- Task: pass motion from a motor pinion to a larger brass wheel, as the second gear of a micro servo.
- Datum: the deck's face, z 0, on the axis of a fixed plastic post, 1.28 mm across and 2.15 mm high, with a 0.2 mm fillet at its foot.
- Driven by: 9 teeth, module 0.2, 20 degrees, shift +0.2, at 3.12 mm; its teeth run from z 0.9 to 3.35.
- Drives: 30 teeth, module 0.3, 25 degrees, shift -0.2, at 5.86 mm; its teeth run from z 0.15 to 0.85, tip circle 9.54 mm.
- Above: a fixed stop at z 2.3.
- Speeds: 22 teeth on the driven side and 9 on the driving side give the train its ratio.
- Stall torque 4.9 N mm; up to 10,200 rpm in grease.
- 200,000 a year.

Both tooth counts are given, so what remains is how to stack them. The brass wheel reaches under this gear, so the 9-tooth side goes at the bottom and the 22-tooth wheel above it, starting at 1.15 mm and clear of the brass by 0.3 mm.

I mould both in one piece of acetal. It slides well on a plastic post, and no joint has to carry torque between the two sets of teeth. The small side has a profile shift of 0.2 against undercut. Its load is 4.9 / 1.35 = 3.6 N on 0.7 mm of face, about 3.6 / (0.7 x 0.3 x 0.3) = 57 MPa. That is near what acetal bears, and acceptable only because stalls are brief.

The bore is 1.35 mm, 0.07 mm over the post, and leaves 0.36 mm of wall under the small teeth. Its lower edge is countersunk by 0.2 mm for the post's fillet, and a low collar takes the thrust.

The part in FreeCAD (millimetres):

```python
"""First gear, small side down; z 0 is the collar's underside, nominally 0.05 mm above the deck's face."""

import math
import FreeCAD as App
import Part
from FreeCAD import Vector

SHORT_LEAD_IN = 0.2


class Gear:
    def __init__(
        self,
        module,
        teeth,
        shift,
        pressure_angle=25,  # stout teeth, for the small side that drives the brass wheel
        thinning=0.012,  # its share of the mesh's backlash, to which the bearings add their play
        addendum=1.0,
        dedendum=1.25,
    ):
        self.module = module
        self.teeth = teeth
        self.shift = shift
        self.pressure_angle = pressure_angle
        self.thinning = thinning
        self.pitch_d = module * teeth
        self.tip_d = self.pitch_d + 2 * module * (addendum + shift)
        self.root_d = self.pitch_d - 2 * module * (dedendum - shift)


MOULDED_SHIFT = 0.2
MOULDED_ROOT_R = 0.05
LONG_ADDENDUM = 1.1  # it keeps the teeth in contact when the nylon case has swollen with damp
FINE_TEETH = {"pressure_angle": 20, "thinning": 0.025}
FIRST_WHEEL = Gear(0.2, 22, -MOULDED_SHIFT, addendum=LONG_ADDENDUM, **FINE_TEETH)
FIRST_PINION = Gear(0.3, 9, MOULDED_SHIFT, thinning=0.03, addendum=0.9)
COLLAR_H = 0.1
FIRST_PINION_H, FIRST_BORE, FIRST_COLLAR_D = 1.1, 1.35, 2.0  # the pinion's height includes the collar
FIRST_WHEEL_H = 1.0


def polar(radius, angle, z):
    return Vector(radius * math.cos(angle), radius * math.sin(angle), z)


def gear_outline(gear, z, root_r):
    """Involute teeth, the first of them on +x."""
    pressure = math.radians(gear.pressure_angle)
    base, tip, root = gear.pitch_d / 2 * math.cos(pressure), gear.tip_d / 2, gear.root_d / 2
    pitch = 2 * math.pi / gear.teeth
    at_base = (math.pi / 2 + 2 * gear.shift * math.tan(pressure) - gear.thinning / gear.module) / gear.teeth + math.tan(pressure) - pressure
    # the root fillets touch the root circle and the radial feet of the teeth
    fillet_centre = root + root_r
    fillet_top = math.sqrt(fillet_centre**2 - root_r**2)
    fillet_end = at_base + math.asin(root_r / fillet_centre)

    def half_tooth(radius):
        roll = math.acos(min(base / radius, 1))
        return at_base - math.tan(roll) + roll

    def tooth_side(side):
        """Fillet, radial foot and involute flank, from the root up."""
        centre = polar(fillet_centre, side * fillet_end, z)
        on_root = polar(root, side * fillet_end, z)
        on_foot = polar(fillet_top, side * at_base, z)
        middle = centre + (on_root + on_foot - centre * 2).normalize() * root_r
        flank = [polar(r, side * half_tooth(r), z) for r in (base, (base + tip) / 2, tip)]
        return [
            Part.Arc(on_root, middle, on_foot).toShape(),
            Part.LineSegment(on_foot, flank[0]).toShape(),
            Part.Arc(*flank).toShape(),
        ]

    tip_arc = Part.Arc(*[polar(tip, k * half_tooth(tip), z) for k in (-1, 0, 1)]).toShape()
    root_arc = Part.Arc(*[polar(root, a, z) for a in (fillet_end, pitch / 2, pitch - fillet_end)]).toShape()
    tooth = tooth_side(-1) + [tip_arc] + tooth_side(1)[::-1] + [root_arc]
    edges = [edge.rotated(Vector(0, 0, 0), Vector(0, 0, 1), 360 * k / gear.teeth) for k in range(gear.teeth) for edge in tooth]
    return Part.Face(Part.Wire(edges))


collar = Part.makeCylinder(FIRST_COLLAR_D / 2, COLLAR_H)
pinion = gear_outline(FIRST_PINION, COLLAR_H, MOULDED_ROOT_R).extrude(Vector(0, 0, FIRST_PINION_H - COLLAR_H))
wheel = gear_outline(FIRST_WHEEL, FIRST_PINION_H, MOULDED_ROOT_R).extrude(Vector(0, 0, FIRST_WHEEL_H))
gear = collar.multiFuse([pinion, wheel]).removeSplitter()

bore = Part.makeCylinder(FIRST_BORE / 2, FIRST_PINION_H + FIRST_WHEEL_H)
lead_in = Part.makeCone(FIRST_BORE / 2 + SHORT_LEAD_IN, FIRST_BORE / 2, SHORT_LEAD_IN)
gear = gear.cut(bore.fuse(lead_in))

result = gear
Part.show(result)
```
